A small outdoor cart rides on two free casters, and this part holds the swivel bearings of one. Heights are from the underside of the plate that it hangs on.
- Plate: 8 mm aluminium with a 52.3 mm hole, and four M5 threads on a 66 mm circle.
- Stem: 20 mm, in two sealed 6004 bearings (20 x 42 x 12 mm), clamped through their inner rings.
- The fork's crown turns at −32 mm. A 3 mm collar lies between it and the lower bearing.
- A cover lies at +68 mm, and the stem's nut and washer need 22 mm below it.
- Worst load: 1.8 kN, level, at the wheel's axle, 125 mm below the plate.
- Rain and road dirt.
- Two a year.

The axle's load tips the stem, so the bearings should stand as far apart as the room allows. From the collar at −29 mm to the limit at +46 mm there are 75 mm. I use 72, which puts the bearings' middles 60 mm apart. The lower one then takes 4.9 kN and the upper one 3.1 kN. A 6004 stands about 5.0 kN at rest, so the housing can hardly be shorter.

It is turned from 6061 bar, 52 mm outside to fill the plate's hole, which leaves 5 mm of wall round the seats. These are 41.98 mm, a press fit for the outer rings, with a 37 mm bore between them as shoulder. The upper seat is 0.2 mm deeper, so that clamping the inner rings doesn't load the balls.

A 78 x 6 mm flange bears on the plate from below. The 225 N m at the plate pulls about 2.4 kN on each of two M5 screws.

The model, in CadQuery:

```python
"""Swivel housing. Its lower end is z = 0, 29 mm below the plate's underside."""

import cadquery as cq

WALL = 3  # the cover's, in ABS after forming
BAND_TOP = 271
PROFILE = 30
HALF = PROFILE / 2
CROSS_Z = BAND_TOP - WALL - HALF
RAIL_Z = CROSS_Z - PROFILE
UNDER_Z = RAIL_Z - HALF
BEARING_6004 = (20, 42, 12, 27)
COLLAR_L = 3
FORK_TOP = 168
FRONT_PLATE_T = 8
HOUSING_D = 52
HOUSING_L = 72
HOUSING_BORE = 37
HOUSING_FLANGE = (78, 6)
HOUSING_PCD = 66
CLEAR = {3: 3.4, 4: 4.5, 5: 5.5, 6: 6.6, 8: 9}

FRONT_PLATE_Z = UNDER_Z - FRONT_PLATE_T
LEAD_IN = 0.5
SEAT_FIT = 0.02
END_FLOAT = 0.2

HOUSING_Z = FORK_TOP + COLLAR_L
FLANGE_TOP = FRONT_PLATE_Z - HOUSING_Z
FLANGE_LOW = FLANGE_TOP - HOUSING_FLANGE[1]

flange = (
    cq.Workplane("XY", origin=(0, 0, FLANGE_LOW))
    .circle(HOUSING_FLANGE[0] / 2)
    .extrude(HOUSING_FLANGE[1])
    .edges("%CIRCLE")
    .chamfer(0.5)
    .faces(">Z")
    .workplane()
    .polarArray(HOUSING_PCD / 2, 45, 360, 4)
    .hole(CLEAR[5])
)

housing = (
    cq.Workplane("XY")
    .circle(HOUSING_D / 2)
    .extrude(HOUSING_L)
    .faces("<Z")
    .edges()
    .chamfer(0.8)
    .faces(">Z")
    .edges()
    .chamfer(0.5)
    .union(flange)
)

# A bore with a bearing seat (N7) at each end
seat_d, wide = BEARING_6004[1] - SEAT_FIT, BEARING_6004[2]
housing = (
    housing.faces(">Z")
    .workplane()
    .hole(HOUSING_BORE)
    .faces(">Z")
    .workplane()
    .hole(seat_d, wide + END_FLOAT)
    .faces("<Z")
    .workplane()
    .hole(seat_d, wide)
    .faces("<Z or >Z")
    .edges(cq.selectors.RadiusNthSelector(0))
    .chamfer(LEAD_IN)
)

result = housing
```
